The clip joins two finished LC plugs, 6.25 mm apart, and gives one thumb control of both latches. Measured from the plugs' noses, each housing has a shoulder at 14.2 mm and a slit 4.47 mm square tail from there to 16.5 that must be kept from spreading; each rear body is 4.42 mm square from 16.7 to 20.6, with a notch beneath, 2.4 mm wide and 0.35 mm deep, from 18.9 to 20.0. The latch levers are 2.3 mm wide, top out 6.75 mm above the axis at 12.8 to 13.5 and must go down about 2.9 mm with under 20 N of thumb force, no passing cord may hook on them, and the clip slides on from behind, fits transceivers at 14 mm pitch, meets V-0 and is made 200,000 times a year.

Both the thumb piece and the fastening have to bend, so the clip is one moulding in V-0 polyamide, drawn along the plugs.

Two closed cells, 4.42 mm square at the back and opening 0.5° a side forward, hoop the housings' tails shut. Walls are about 0.6 mm, and a slot cores the thick web between the cells.

A tongue in each floor carries a 0.3 mm hook that drops into the rear body's notch. Going on, it strains 1.5 × 0.64 × 0.3 / 2.9² = 3.4 %.

The trigger is a 0.42 mm strap that runs back from the roof, round a loop and forward to a 0.55 mm ribbed pad. The loop spreads the bending, estimated at 2.4 to 3.3 %, and closes the gap where cords would hook. At 9.2 mm wide it covers both levers, and the roof is cut back to 14.9 mm for their ends. Finger lips bring the width to 12.5 mm. Thumb force is to be tested.

The model, in CadQuery:

```python
"""Duplex clip. Two closed cells, pushed on from behind: each hoops a housing's tail and its rear body, and holds them in line."""

import math

import cadquery as cq

DRAFT = 0.5
PLAY = 0.1
PITCH = 6.25
FRAME, FRAME_R = 4.47, 0.4
BAND_END = 14.2
BLOCK = FRAME - 0.05
CLIP_W, CLIP_TOP, CLIP_R, CLIP_Z, CLIP_END = 11.9, 2.85, 0.9, BAND_END + PLAY, 19.8
LIP_Y, LIP_L = -1.5, 0.7
CLIP_CORE, CLIP_SLIT, ROOF_Z = 0.7, 0.5, 14.9
HOOK, HOOK_W, HOOK_L, TONGUE_Z = 0.3, 2.0, 0.9, 16.6
TRIGGER_W = 9.2
TRIGGER_T = 0.42
PAD_T = 0.55
TRIGGER_R = 1.0
TRIGGER_TIP, TRIGGER_KNEE = (13.2, 7.15), (18.8, 5.7)
TRIGGER_ROOT, TRIGGER_LOOP = [(z, CLIP_TOP - TRIGGER_T / 2) for z in (17.1, 20.2)]


def slab(width, *outline):
    """A body of even width from the (z, y) corners of its side view."""
    return cq.Workplane("ZY").polyline(outline).close().extrude(width / 2, both=True)


def rounded(width, height, radius):
    """A rectangle with rounded corners."""
    return cq.Sketch().rect(width, height).vertices().fillet(radius)


def drafted(front, back):
    """A body between its sections at the clip's front and back."""
    back = back.moved(cq.Location((0, 0, CLIP_END - CLIP_Z)))
    return cq.Workplane("XY").placeSketch(front, back).loft(ruled=True).translate((0, 0, CLIP_Z))


def trigger_strip():
    """Back along the roof, round a loop, up the leg and forward along the pad."""
    points = [cq.Vector(*p) for p in (TRIGGER_ROOT, TRIGGER_LOOP, TRIGGER_KNEE, TRIGGER_TIP)]
    ways = [(b - a).normalized() for a, b in zip(points, points[1:])]
    normals = [cq.Vector(-way.y, way.x) for way in ways]
    mitres = [(m + n) * (1 / (1 + m.dot(n))) for m, n in zip(normals, normals[1:])]
    steps = [normals[0], *mitres, normals[-1]]
    inner = [p + step * (TRIGGER_T / 2) for p, step in zip(points, steps)]
    outer = [p - step * (TRIGGER_T / 2) for p, step in zip(points, steps)]
    strip = slab(TRIGGER_W, *[(p.x, p.y) for p in inner + outer[::-1]])
    for side, radius in ((inner, TRIGGER_R - TRIGGER_T / 2), (outer, TRIGGER_R + TRIGGER_T / 2)):
        for corner in side[1:3]:
            strip = strip.edges(cq.selectors.NearestToPointSelector((0, corner.y, corner.x))).fillet(radius)
    return strip


def clip_reliefs():
    """Cuts from the clip's back that free the trigger's root in the roof, and a tongue in each floor"""
    back = cq.Workplane("XY", origin=(0, 0, CLIP_END))
    root = (
        back.center(0, CLIP_TOP)
        .rect(TRIGGER_W + 2 * CLIP_SLIT, 2 * (CLIP_TOP - BLOCK / 2 + FRAME_R))
        .extrude(TRIGGER_ROOT[0] - CLIP_END)
    )
    slits = (
        cq.Workplane("XY", origin=(0, 0, CLIP_END))
        .pushPoints([(x + side * (HOOK_W + CLIP_SLIT) / 2, -CLIP_TOP) for x in (-PITCH / 2, PITCH / 2) for side in (-1, 1)])
        .rect(CLIP_SLIT, 2 * (CLIP_TOP - BLOCK / 2))
        .extrude(TONGUE_Z - CLIP_END)
    )
    return root, slits


floor = -BLOCK / 2
tip = cq.Vector(*TRIGGER_TIP)
pad = cq.Vector(*TRIGGER_KNEE) - tip
up = cq.Vector(-pad.y, pad.x).normalized()
spread = (CLIP_END - CLIP_Z) * math.tan(math.radians(DRAFT))

part = drafted(
    rounded(CLIP_W - 2 * spread, 2 * (CLIP_TOP - spread), CLIP_R - spread),
    rounded(CLIP_W, 2 * CLIP_TOP, CLIP_R),
)
cell = drafted(
    rounded(BLOCK + 2 * spread, BLOCK + 2 * spread, FRAME_R + spread),
    rounded(BLOCK, BLOCK, FRAME_R),
)
core = drafted(
    cq.Sketch().slot(BLOCK - CLIP_CORE, CLIP_CORE + 2 * spread, 90),
    cq.Sketch().slot(BLOCK - CLIP_CORE, CLIP_CORE, 90),
)
for x in (-PITCH / 2, PITCH / 2):
    part = part.cut(cell.translate((x, 0, 0)))
part = part.cut(core)
for relief in clip_reliefs():
    part = part.cut(relief)

# Room for the levers' ends as they come down
part = part.cut(
    cq.Workplane("XY", origin=(0, CLIP_TOP, CLIP_Z))
    .box(TRIGGER_W, 2 * (CLIP_TOP + floor + FRAME_R), 2 * (ROOF_Z - CLIP_Z))
)

# Hooks on the tongues
hook = slab(HOOK_W, (CLIP_END - HOOK_L, floor - PLAY), (CLIP_END - HOOK, floor + HOOK), (CLIP_END, floor + HOOK), (CLIP_END, floor - PLAY))
for x in (-PITCH / 2, PITCH / 2):
    part = part.union(hook.translate((x, 0, 0)))

middle = tip + pad * (0.75 / 2) + up * ((PAD_T - TRIGGER_T) / 2)
trigger = trigger_strip().union(
    cq.Workplane("ZY")
    .center(middle.x, middle.y)
    .slot2D(0.75 * pad.Length + PAD_T, PAD_T, math.degrees(math.atan2(pad.y, pad.x)))
    .extrude(TRIGGER_W / 2, both=True)
)
for k in range(3):  # Thumb ribs
    rib = tip + pad * (0.15 + 0.2 * k) + up * (PAD_T - TRIGGER_T / 2)
    trigger = trigger.union(
        slab(TRIGGER_W, *[(rib.x + z, rib.y + y) for z, y in ((0, 0), (0, -0.3), (0.6, -0.3), (0.45, -0.02))])
    )
part = part.union(trigger)

# Finger lip at the lower rear corners
lips = (
    cq.Workplane("XY", origin=(0, 0, CLIP_END))
    .pushPoints([(CLIP_W / 2, LIP_Y), (-CLIP_W / 2, LIP_Y)])
    .rect(0.6, 1.2)
    .extrude(-LIP_L)
    .edges("|Z")
    .fillet(0.2)
)

result = part.union(lips)
```
